The upright walls of a roadside drive cabinet. Datum: middle of the cabinet at floor level; x across, y to the back, z up.

- Stands on a 5 mm base plate, 390 x 300 mm with 12 mm corners. A top frame of the same outline lies on it at z = 958.
- The door is a tray 306 wide, 949 high and 24 deep, flush with the front. It needs 2 mm of play at each side, and presses on 12 mm wide foam that is 4 mm thick when squeezed.
- Through the back pass a 35 mm shaft at x -30, z 830, and an M10 bolt at x 90, z 935. A 10 mm plate inside the back takes their loads.
- M6 studs on the back: four at x 30 and 166, z 210 and 530; three at x -2, z 215, 255 and 295.
- A crossbar between the sides is pulled up with 590 N.
- Driven rain, IP54.
- At most 20 kg.
- 1,000 a year.

One sheet can make all four walls and the sides of the door frame, so I fold the body from a single blank of 2 mm DC01, laser cut, with eight bends. The sheet's two ends become the door's side lips, which leaves no upright seam to weld or to leak. At about 1.08 m² it weighs 17 kg; 3 mm sheet would weigh 25 kg.

The front turns in to a rebate 310 mm wide and 28 mm deep: the door's 24 mm plus 4 mm of squeezed foam. Behind it, 18 mm lips carry the 12 mm foam and leave an opening of 274 mm for the fitter.

The four outer corners have a 12 mm radius to match the base and the top frame. The bends at the rebate are tight, 2 mm inside, so that the door's gap stays narrow.

All holes are in the back wall and are cut in the flat: 37 mm for the shaft, 10.5 mm for the bolt and seven of 6 mm for pressed-in studs. The body is powder coated after welding.

CAD program (CadQuery, mm):

```python
"""Body."""

import cadquery as cq

M10_CLEAR = 10.5
WIDTH, HEIGHT, COVER_H, CORNER_R = 390, 1020, 60, 12
DEPTH = 300
SHEET, BEND_R, BASE_T = 2, 2, 5
RIM_Z = HEIGHT - COVER_H
BODY_TOP = RIM_Z - SHEET
FRONT_Y, BACK_Y = -DEPTH / 2, DEPTH / 2
DOOR_W = 306
DOOR_GAP = 2
DOOR_DEEP = 24
LIP_W = 18
FOAM_SHUT = 4
LIP_Y = FRONT_Y + DOOR_DEEP + FOAM_SHUT
OPENING_W = DOOR_W + 2 * DOOR_GAP - 2 * LIP_W
SHAFT_X = -30
SHAFT_Z = 830
HORN = (120, 105)  # the M10 bolt from the shaft, across and up
B6207 = (35, 72, 17)
ROD_X, ROD_Z = SHAFT_X + HORN[0], SHAFT_Z + HORN[1]
PANEL_X = 98
PANEL_Z = 370
PANEL_STUDS = [(x, y) for x in (-68, 68) for y in (-160, 160)]
EARTHS = [(-100, y) for y in (-75, -115, -155)]  # a bare stud each for the mains, the power supply and the door
WALL_STUDS = [(PANEL_X + x, PANEL_Z + y, 6) for x, y in PANEL_STUDS + EARTHS]
WALL_HOLES = WALL_STUDS + [(ROD_X, ROD_Z, M10_CLEAR), (SHAFT_X, SHAFT_Z, B6207[0] + 2)]

SIDE_X, REBATE_X = WIDTH / 2, DOOR_W / 2 + DOOR_GAP


def upright_edges(body, x, y):
    """The upright edges at x and -x."""
    return body.edges("|Z").filter(
        lambda e: abs(abs(e.Center().x) - x) < 0.01 and abs(e.Center().y - y) < 0.01
    )


# the outside of the body, with the door's rebate in its front
body = (
    cq.Workplane("XY", origin=(0, 0, BASE_T))
    .polyline([
        (-SIDE_X, BACK_Y), (SIDE_X, BACK_Y), (SIDE_X, FRONT_Y), (REBATE_X, FRONT_Y), (REBATE_X, LIP_Y),
        (-REBATE_X, LIP_Y), (-REBATE_X, FRONT_Y), (-SIDE_X, FRONT_Y),
    ])
    .close()
    .extrude(BODY_TOP - BASE_T)
)
body = upright_edges(body, REBATE_X, LIP_Y).fillet(BEND_R)
body = upright_edges(body, REBATE_X, FRONT_Y).fillet(BEND_R + SHEET)
body = body.edges("|Z").edges("<X or >X").fillet(CORNER_R)

# sheet walls, open at the top, the bottom and the door
body = body.faces("|Z").shell(-SHEET)
opening = cq.Workplane("XY", origin=(0, LIP_Y, 0)).box(OPENING_W, 4 * SHEET, HEIGHT, centered=(True, True, False))
body = body.cut(opening)

holes = cq.Workplane("XZ", origin=(0, BACK_Y, 0))
for x, z, d in WALL_HOLES:
    holes = holes.moveTo(x, z).circle(d / 2)

result = body.cut(holes.extrude(SHEET))
```
